A belt inside a robot's lower arm turns the forearm through a wheel fixed in the forearm's forked end.

Sizes are from the elbow axis and the fork's middle plane:
- belt: 3 mm pitch, 9 mm wide, from a 32-tooth wheel, one to one;
- fork: 12.8 mm between its cheeks, and it slides over the wheel from one side;
- each cheek has a groove 12.2 mm wide and 2.1 mm deep, with a round end at the axis, open toward the fork's mouth;
- three 2.5 mm thread-forming screws pass through the fork on a 22 mm circle, the first pointing along the forearm to the wrist;
- a 5 mm axle runs through the middle and turns at another rate than the wheel.

The torque is 1.9 N m running and 3.8 N m at most. Only 200 are needed each year.

One to one means 32 teeth here too. The toothed face is 11 mm wide, and a flange 0.8 mm thick on each side keeps the belt on. That makes 12.6 mm, which leaves 0.1 mm to each cheek.

Screws alone would work loose under a torque that reverses. So a tongue stands 2 mm out of each side, in the fork's grooves. It centres the wheel, sets its angle and takes the torque, while the three screws only keep the fork from sliding off. Their 1.9 mm holes leave 1.8 mm to the roots of the teeth.

Tongues 12 mm wide would have 0.2 mm of play in the 12.2 mm grooves. The screws would then take the torque first, and once they had worked loose the forearm could rock about 1 degree each way, which is 3 mm at the wrist. So the tongues are 12.5 mm wide over their straight flanks, and each wheel's are filed, alike on both flanks, to a push fit without play in its own fork. The 0.3 mm over the groove's width leaves something to file even if wheel and fork each stray 0.1 mm in printing. The round ends stay 12 mm wide and clear the grooves' ends, so only flats need the file.

The bore is 6 mm, so the 5 mm axle passes without touching.

I print it solid in ABS with the axis upright. Each tooth then lies within the layers, and the 249 N that the belt can pull doesn't try to split them.

The part in build123d (millimetres):

```python
"""Elbow pulley."""

import math
from collections import namedtuple
from build123d import *

LINK = 175  # shoulder to elbow, and elbow to wrist
ARM_ANGLE = 34.5  # lower arm back from upright
FOREARM_ANGLE = 40.1  # forearm below level
LEAD = 0.4  # lead-in of seats and pins
PILOT_25 = 1.9
AXLE = 5
Profile = namedtuple("Profile", "pitch land back groove")  # land and back count from the pitch line
GT2, GT3 = Profile(2, 0.254, 0.376, 0.76), Profile(3, 0.381, 0.89, 1.14)  # this wheel's belt is GT3
TRANSFER_TEETH = 32
TRANSFER_FACE = 11
FLANGE = 0.8
ELBOW_SCREWS, TONGUE, TONGUE_END, TONGUE_TOP = 22, 12, 12.5, 8.3  # a tongue on each side centres and clocks the pulley, and turns the forearm
TONGUE_FLANKS = 12.5  # width over the tongues' straight flanks, which are filed to a push fit in the fork's 12.2 grooves
FORK = 6.4


def polar(r, angle, origin=(0, 0)):
    return origin[0] + r * math.cos(math.radians(angle)), origin[1] + r * math.sin(math.radians(angle))


def circle_of(diameter, count, first=0, origin=(0, 0)):
    return [polar(diameter / 2, first + 360 * k / count, origin) for k in range(count)]


def pitch_radius(teeth, profile=GT2):
    return teeth * profile.pitch / (2 * math.pi)


ACROSS = Plane.XZ  # sketches in the arm's plane; its normal is the level, to the robot's left


def outline(corners):
    """A face from corners (x, y) or (x, y, radius)."""
    if sum(a[0] * b[1] - a[1] * b[0] for a, b in zip(corners, corners[1:] + corners[:1])) < 0:
        corners = corners[::-1]
    points, bends = [Vector(c[0], c[1]) for c in corners], []
    for k, (p, corner) in enumerate(zip(points, corners)):
        r = corner[2] if len(corner) > 2 else 0
        a, b = (points[k - 1] - p).normalized(), (points[(k + 1) % len(points)] - p).normalized()
        half = math.acos(a.dot(b)) / 2
        bends.append((p + a * (r / math.tan(half)), p + (a + b).normalized() * (r / math.sin(half) - r), p + b * (r / math.tan(half))) if r else (p,))
    edges = []
    for bend, following in zip(bends, bends[1:] + bends[:1]):
        edges += [Edge.make_three_point_arc(*bend)] if len(bend) == 3 else []
        edges.append(Edge.make_line(bend[-1], following[0]))
    return Face(Wire(edges))


def way_of(angle):
    return Vector(math.cos(angle), math.sin(angle))


def toothed(crests):
    """A face from teeth or grooves, each an arc through three points, with lands between them."""
    return Face(Wire([e for arc, following in zip(crests, crests[1:] + crests[:1]) for e in (Edge.make_three_point_arc(*arc), Edge.make_line(arc[2], following[0]))]))


def pulley_teeth(teeth, first=0, profile=GT2):
    r, (pitch, land, _, deep) = pitch_radius(teeth, profile), profile
    groove = ((-0.34 * pitch, land), (0, land + deep), (0.34 * pitch, land))
    return toothed([[way_of(math.radians(first) + (k * pitch + along) / r) * (r - under) for along, under in groove] for k in range(teeth)])


def slab(plane, faces, start, end, mode=Mode.ADD):
    """Extrudes faces on a plane from one level to another."""
    extrude([plane.offset(start) * f for f in (faces if isinstance(faces, list) else [faces])], amount=end - start, dir=plane.z_dir, mode=mode)


def bosses(plane, spots, *steps, mode=Mode.ADD):
    """Revolves steps (diameter, level) at each spot of a plane."""
    section = [(0, 0, steps[0][1]), *((d / 2, 0, z) for d, z in steps), (0, 0, steps[-1][1])]
    body = Solid.revolve(Face(Wire.make_polygon(section)), 360, Axis.Z)
    add([plane.location * Pos(*spot) * body for spot in spots], mode=mode)


def holes(plane, spots, *steps):
    bosses(plane, spots, *steps, mode=Mode.SUBTRACT)


def plain(d, start, end):
    return (d, start), (d, end)


def rim(part, plane, level):
    """The outer edges of the faces that lie at a level."""
    flat = [f for f in part.faces().filter_by(plane) if abs(plane.to_local_coords(f.center()).Z - level) < 1e-4]
    return [e for f in flat for e in f.outer_wire().edges()]


MIDDLE = [(0, 0)]


def transfer_wheel(first, flanges):
    edge = TRANSFER_FACE / 2
    slab(ACROSS, pulley_teeth(TRANSFER_TEETH, first, GT3), -edge, edge)
    for way in flanges:
        bosses(ACROSS, MIDDLE, *plain(2 * pitch_radius(TRANSFER_TEETH, GT3) + 1.6, way * edge, way * (edge + FLANGE)))


with BuildPart() as pulley:
    slab(ACROSS, outline([(-TONGUE / 2, -TONGUE / 2, TONGUE / 2 - 0.1), (TONGUE_END, -TONGUE / 2, 1), (TONGUE_END, TONGUE / 2, 1), (-TONGUE / 2, TONGUE / 2, TONGUE / 2 - 0.1)]), -TONGUE_TOP, TONGUE_TOP)
    chamfer(rim(pulley, ACROSS, TONGUE_TOP) + rim(pulley, ACROSS, -TONGUE_TOP), LEAD)
    end, flank, top = TONGUE_END - 0.5, TONGUE_FLANKS / 2, TONGUE_TOP - 0.3
    slab(ACROSS, outline([(0, -flank), (end, -flank), (end, flank), (0, flank)]), -top, top)  # stock to file; the round ends stay clear
    transfer_wheel(90 - ARM_ANGLE - FOREARM_ANGLE + 360 / TRANSFER_TEETH * (LINK / GT3.pitch % 1), [-1, 1])
    holes(ACROSS, MIDDLE, *plain(AXLE + 1, -TONGUE_TOP, TONGUE_TOP))
    holes(ACROSS, circle_of(ELBOW_SCREWS, 3, 180), *plain(PILOT_25, -FORK, FORK))

result = pulley.part
```
